A passive slide for robot tools needs an adapter that stays on the robot's flange and carries the slide's block. Datum: middle of the flange side, X along the travel, Z toward the block.

- Below: flange ISO 9409-1-80-6-M8. Six M8 screws on an 80 mm circle, the first at 30 degrees from X, go in from above; an 8 mm pin at X 40.
- A centring ring with a 44.05 mm shank, 8 long, is pressed in from below at the middle.
- Above: a block 100 x 134, with a nose 3 long at +X. Four M8 screws at (±27.5, ±47), undone at every service, reach 9.5 mm below it. Two 5 mm dowels, at (0, -57) and (10, 57), are held 6 deep here.
- Nothing else may stand above the block's seat.
- Thickness: 12 mm at most.
- An M5 earth-strap screw on the +X edge.
- Load: 4.3 kN along X, 66 mm above the block's seat.
- Dry workshop; 300 a year.

The block's screws need steel threads, since users take the slide off and put it back. I mill the plate from C45, grind both faces so that the slide sits flat and parallel to the flange, and nickel plate it. At 11 mm thick, it gives the screws 9 mm of thread, and they don't come out below.

The flange screws have to disappear under the block. A normal M8 head, 8 mm high, would leave 3 mm under it. Low-head screws need only a 5.5 mm counterbore and leave another 5.5 mm to clamp.

The outline covers the block and its nose, 103 x 134, with 3 mm corners. The ring's seat is a plain 44 mm hole right through, so it can be bored in one pass. The dowel holes are blind, 4.98 mm, for a press fit. The earth screw has a thread 8 mm deep in the edge, 38 mm from the middle.

The model, in CadQuery:

```python
"""Base plate."""

from math import cos, radians, sin, tan
import cadquery as cq


class Metric:
    """A thread, with the hole and the counterbore for its ISO 4762 screw."""

    def __init__(self, d, pitch, clear=0, sink=0):
        self.d = d
        self.pitch = pitch
        self.clear = clear
        self.sink = sink

    @property
    def core(self):
        return round(self.d - self.pitch, 1)


M5 = Metric(5, 0.8)
M8 = Metric(8, 1.25, 9, 15)
corner = 3  # upright corners, 45 degrees
edge = 0.5  # edges and lead-ins, 45 degrees
drill_angle = 140
drill_past = 2  # full drill diameter beyond a tap or reamer
ream_stock = 0.2  # on the diameter
dowel_d, dowel_length = 5, 12  # tolerance m6
pin_press = 0.02
press_d, press_depth = dowel_d - pin_press, dowel_length / 2  # the hole that holds it
block_length = 100
block_width = 134
nose_length = 3
block_screw_x = 27.5
block_screw_y = 47
block_dowel_y, block_dowel_shift = 57, 10  # the rear one stands off the middle, so that the slide goes on one way only
base_length, base_thick = block_length + nose_length, 11
flange_pcd = 80
flange_holes = 6
flange_pin_d = 8
ring_seat_d = 44
flange_sink_depth = 5.5  # for low-head screws DIN 7984
earth_y = -38  # M5 for an earth strap
earth_depth = 8
SIDES = (-1, 1)
block_screws = [(i * block_screw_x, j * block_screw_y) for j in SIDES for i in SIDES]
block_dowels = [(0, -block_dowel_y), (block_dowel_shift, block_dowel_y)]
flange_screws = [(flange_pcd / 2 * cos(a), flange_pcd / 2 * sin(a)) for a in (radians((k + 0.5) * 360 / flange_holes) for k in range(flange_holes))]
flange_pin = (flange_pcd / 2, 0)


def drill_point(d):
    return d / 2 / tan(radians(drill_angle / 2))


def drilled(drill_d, d, depth):
    """A blind hole, drilled and then tapped or reamed to d, down from the origin."""
    drill_depth = depth + drill_past
    return (
        cq.Workplane("XZ")
        .polyline(
            [
                (0, 0),
                (d / 2 + edge, 0),
                (d / 2, -edge),
                (d / 2, -depth),
                (drill_d / 2, -depth),
                (drill_d / 2, -drill_depth),
                (0, -drill_depth - drill_point(drill_d)),
            ]
        )
        .close()
        .revolve(360, (0, 0), (0, 1))
        .val()
    )


top = cq.Workplane("XY", origin=(0, 0, base_thick))
bottom = cq.Workplane(cq.Plane(origin=(0, 0, 0), xDir=(1, 0, 0), normal=(0, 0, -1)))
nose_end = cq.Workplane("YZ", origin=(block_length / 2 + nose_length, 0, 0))
dowel_hole = drilled(dowel_d - ream_stock, press_d, press_depth)
earth_hole = drilled(M5.core, M5.d, earth_depth)

base = (
    cq.Workplane("XY", origin=(nose_length / 2, 0, 0))
    .box(base_length, block_width, base_thick, centered=(True, True, False))
    .edges("|Z")
    .chamfer(corner)
    .faces("|Z")
    .edges()
    .chamfer(edge)
)

# Adapter to the robot's flange ISO 9409-1-80-6-M8: seats for the centring ring and the pin, and six screws
for place, d in (((0, 0), ring_seat_d), (flange_pin, flange_pin_d - pin_press)):
    base = base.copyWorkplane(bottom).pushPoints([place]).cskHole(d, d + 2 * edge, 90)
base = (
    base.copyWorkplane(top)
    .pushPoints(flange_screws)
    .cskHole(M8.sink, M8.sink + 2 * edge, 90, depth=flange_sink_depth)
    .pushPoints(flange_screws)
    .hole(M8.clear)
    .pushPoints(block_screws)
    .cskHole(M8.d, M8.d + 2 * edge, 90)
    .pushPoints(block_dowels)
    .cutEach(lambda loc: dowel_hole.moved(loc), True)
)
base = (
    base.copyWorkplane(nose_end)
    .pushPoints([(earth_y, base_thick / 2)])
    .cutEach(lambda loc: earth_hole.moved(loc), True)
)

result = base
```
